In the middle of a robot's palm, two thin ribs stand 11.56 mm apart. Something has to keep them at that distance and give the palm's cross straps a solid seat.

- The straps come in pairs, one on the palm side and one on the back. Their inner edges are 5.5 mm from the middle plane.
- One M3 screw draws each pair together. The screws are 22.7 mm apart, and the straps are 6.35 mm thick along the palm.
- Each screw clamps with about 1 kN. A visitor can also push on the front pair with 50 N.
- Free length: from 15 mm behind the rear screw to 31 mm ahead of it.
- Dry indoor use; 20 pieces a year.

The clamping force should run straight from strap to strap, or the straps would bend between the ribs. So the part is a block as wide as the gap, 11.56 mm, with seats 11 mm apart and a 3.2 mm hole through it at each screw.

I mill the profile from 6061-T6 aluminium and cross-drill it. There are two posts, 6.35 mm long under the rear straps and 9.7 mm under the front ones, joined by a floor 3.5 mm thick on the back side. A single piece keeps the two screws at their distance and gives the fitter one thing to place instead of two. The pocket between the posts has 4.5 mm corners, which an ordinary cutter can leave.

The rear post is the smaller. Less its hole and rounded edges it has about 54 mm² of seat, so 1 kN presses on it with 19 MPa. The 50 N push hardly counts.

The part in CadQuery (millimetres):

```python
"""Palm block. Keeps the wrist ribs apart and takes the strap screws.

x runs to the fingers from the wrist's axis, 39.3 behind the rear screw; y to the palm side from the middle plane; z across the gap from its middle.
"""

import cadquery as cq

SHEET_T = 1.52
STRAP_T = 6.35
M2, M25, M3, M4, M5 = 2, 2.5, 3, 4, 5
CLEAR = {M2: 2.2, M25: 2.7, M3: 3.2, M4: 4.3, M5: 5.3}  # clearance holes, ISO 273 fine
MIDDLE_Y = 10  # the middle finger's knuckle's place in the hand
GAP = 5.4  # between a finger's side plates
FINGER_W = GAP + 2 * SHEET_T
BAY = 2 * MIDDLE_Y - FINGER_W  # between the two wrist ribs
STRAPS_X = (39.3, 62)
STRAP_IN = 5.5
POST_FROM, BLOCK_FLOOR = 55.5, -2

x0, x1, step, r, hollow = STRAPS_X[0] - STRAP_T / 2, STRAPS_X[1] + STRAP_T / 2, STRAPS_X[0] + STRAP_T / 2, 0.5, 4.5
block = (
    cq.Workplane("XY")
    .polyline([
        (x0, -STRAP_IN), (x1, -STRAP_IN), (x1, STRAP_IN), (POST_FROM, STRAP_IN),
        (POST_FROM, BLOCK_FLOOR), (step, BLOCK_FLOOR), (step, STRAP_IN), (x0, STRAP_IN),
    ])
    .close()
    .extrude(BAY / 2, both=True)
    .edges("|Z").edges(">>Y[1]").fillet(hollow)
    .edges("|Z and (<Y or >Y)").fillet(r)
)
screws = (
    cq.Workplane("XZ")
    .pushPoints([(x, 0) for x in STRAPS_X])
    .circle(CLEAR[M3] / 2)
    .extrude(STRAP_IN, both=True)
)

result = block.cut(screws)
```
